On top of a retro robot's head stands an antenna that people will catch with their sleeves and fingers. It must give way and come back upright. It starts in a round seat, 7.7 mm wide and 1.5 mm deep, in the head's flat top. At its upper end it carries a small metal tip of 0.6 g with a spigot 3.7 mm in diameter and 1.2 mm long. It may rise 40 mm above the head. The robot lives indoors and is handled bare, without paint. Production is 200 a year.

A rod would bend for good or lever itself out of the head, so the antenna is a coil of 0.3 mm stainless spring wire, made on a CNC spring coiler without a dedicated tool. Its open turns have a pitch of 1.1 mm, which leaves 0.8 mm between wires for it to bend.

Four nearly closed turns, 7.5 mm across, fill the seat and are bonded there with epoxy. Two open turns follow, then six that narrow to the 4.5 mm stem. The last two turns close up again round the tip's spigot, with 0.1 mm all round for the epoxy that holds it. The coil is about 25 mm long and stands 23.5 mm out of the head.

The stem's 12.5 turns have a rate of 72,000 × 0.3⁴ / (8 × 4.2³ × 12.5) = 0.08 N/mm, so the tip's 0.006 N hardly shortens it. A hard pull can still stretch it, which the handling test must show.

The model, in FreeCAD:

```python
"""Antenna, upright along Z. z = 0 is the floor of the seat, 1.5 mm below the head's top."""

import math
import FreeCAD as App
import Part
from FreeCAD import Vector

WIRE_D, COIL_D, COIL_FOOT_D, COIL_PITCH = 0.3, 4.5, 7.5, 1.1
SHUT_PITCH = 0.35
SEAT_TURNS, FOOT_TURNS, FLARE_TURNS, STEM_TURNS, GRIP_TURNS = 4, 2, 6, 12.5, 2


def antenna_coils():
    """(centre-line radius, pitch) of each half turn, from the foot up."""
    foot, stem = (COIL_FOOT_D - WIRE_D) / 2, (COIL_D - WIRE_D) / 2
    steps = 2 * FLARE_TURNS
    flare = [stem + (foot - stem) * (1 - (k + 1) / (steps + 1)) ** 1.4 for k in range(steps)]
    return ([(foot, SHUT_PITCH)] * (2 * SEAT_TURNS) + [(r, COIL_PITCH) for r in [foot] * (2 * FOOT_TURNS) + flare + [stem] * int(2 * STEM_TURNS)]
            + [(stem, SHUT_PITCH)] * (2 * GRIP_TURNS))


def antenna_points(per_half=6):
    coils = antenna_coils()
    x, z = coils[0][0], WIRE_D / 2
    points = [Vector(x, 0, z)]
    for k, (r, pitch) in enumerate(coils):
        way = (-1) ** k
        for i in range(1, per_half + 1):
            a = math.pi * i / per_half
            points.append(Vector(x + way * r * (math.cos(a) - 1), way * r * math.sin(a), z + pitch / 2 * i / per_half))
        x, z = points[-1].x, points[-1].z
    return points


curve = Part.BSplineCurve()
curve.interpolate(antenna_points())
path = curve.toShape()

start = path.valueAt(path.FirstParameter)
direction = path.tangentAt(path.FirstParameter)
profile = Part.Wire(Part.Circle(start, direction, WIRE_D / 2).toShape())
antenna = Part.Wire(path).makePipeShell([profile], True, True)

result = antenna
Part.show(result)
```
